On top of a valve, one nut clamps the handwheel and its thin aluminium nameplate, which has a 14.5 mm hole, onto the drive sleeve. Measured up from the nameplate, the sleeve's M14 x 1 thread runs from 0.5 to 5.4 mm and the sleeve ends at 6 mm, with a 9 mm stem rising through it. When the valve is opened the nut may carry 7.2 kN; it has to come off with an ordinary spanner if the wheel is broken, it waits in a dry store with the valve, and 20,000 are needed a year.

M14 x 1 at only 6 mm high is no common stock nut, and at this number cold forming is cheap. I form it from C10C wire, pierce and tap it, and phosphate it for the store.

It is 6 mm high, flush with the end of the sleeve, so nothing stands up round the rising stem. About 4.9 mm of thread engages. Counting half of that as metal in shear, π x 14 x 4.9 / 2 = 108 mm², and 7.2 kN gives 67 MPa, which the soft steel bears.

The hexagon is 19 mm across flats, a common spanner. Both faces have 30 degree chamfers, so either corner ring stays clear of the nameplate, and the bore has a 0.6 mm chamfer at the top. Nothing but its tightness locks it.

The model, in CadQuery:

```python
"""Wheel nut."""

from math import cos, radians, tan
import cadquery as cq

sleeve_top_z = 145.5
plate_top_z = 139
nameplate_t = 0.5
nut_af, nut_z = 19, plate_top_z + nameplate_t
nut_d = 14
nut_chamfer = 0.6


def hex_nut(across_flats, height, thread_d):
    r, drop = across_flats / 2 - 0.2, 2 * tan(radians(30))
    envelope = (
        cq.Workplane("XZ")
        .polyline([
            (thread_d / 2, 0),
            (r, 0),
            (r + 2, drop),
            (r + 2, height - drop),
            (r, height),
            (thread_d / 2, height),
        ])
        .close()
        .revolve(360, (0, 0, 0), (0, 1, 0))
    )
    return (
        cq.Workplane("XY")
        .polygon(6, across_flats / cos(radians(30)))
        .extrude(height)
        .intersect(envelope)
    )


nut = (
    hex_nut(nut_af, sleeve_top_z - nut_z, nut_d)
    .faces(">Z")
    .edges(cq.selectors.RadiusNthSelector(0))
    .chamfer(nut_chamfer)
)

result = nut
```
